Needed: 400 a year of the member that carries two nozzles under a drone's rotor, the outer one beyond its disc. Distances run outward from its inner end.

- Nozzle bodies clamp round a 16 mm diameter, 20 mm long each, centred at 60 and 730 mm. They weigh about 50 g each with their caps.
- The carrier under the drone's arm clamps the same diameter over 22 mm, centred at 160 mm.
- The liquid runs in a separate hose tied alongside, 35 g when full.
- Landings reach 3 g.
- The user takes it off for every transport, so it should be light and have nothing to snag.
- Pesticide, rain, low price.

All three clamps grip a 16 mm round and the liquid has its own hose, so a plain tube is enough. I saw it from phenolic laminate tube, which is cheap and light, and drill nothing. Left bare, its paper or cotton layers would soak up rain and pesticide, above all at the sawn ends. So each tube is dipped in two-part polyurethane varnish after sawing, which seals ends and bore too, and drains upright; the clamps take up the film of about 0.05 mm.

The wall is 1 mm, which gives a section modulus of 166 mm³. The worst section is at the carrier's outer edge, 171 mm from the inner end. Outboard of it are the end nozzle at 559 mm, the rest of the varnished tube and most of the hose, about 0.47 N m at rest. At 3 g that is 1.4 N m and 8 MPa, a small part of what the laminate bears.

The length is 746 mm. The outer nozzle's clamp ends at 740 mm, so 6 mm of tube stands beyond it and the clamp grips over its full length. The tube alone weighs about 50 g, and its varnish 4 g.

The model, in build123d:

```python
"""Spray boom. The sawn tube is dipped in varnish, which seals ends and bore too; the sizes are those before the dip."""

from build123d import *

LOCATOR_D = 2
BOOM_D = 16
BOOM_WALL = 1
BOOM_L = 746


def rod(start, end, d):
    """A cylinder from one point to another."""
    way = Vector(end) - Vector(start)
    return Solid.make_cylinder(d / 2, way.length, Plane(start, z_dir=way))


LOCK_HOLE = LOCATOR_D + 0.1
d = BOOM_D
wall = BOOM_WALL
length = BOOM_L
holes = ()
hole_d = LOCK_HOLE
through = False

with BuildPart() as p:
    with BuildSketch(Plane.YZ):
        Circle(d / 2)
        Circle(d / 2 - wall, mode=Mode.SUBTRACT)
    extrude(amount=length)
    for x in holes:
        add(rod((x, 0, -d * through), (x, 0, d), hole_d), mode=Mode.SUBTRACT)

result = p.part
```
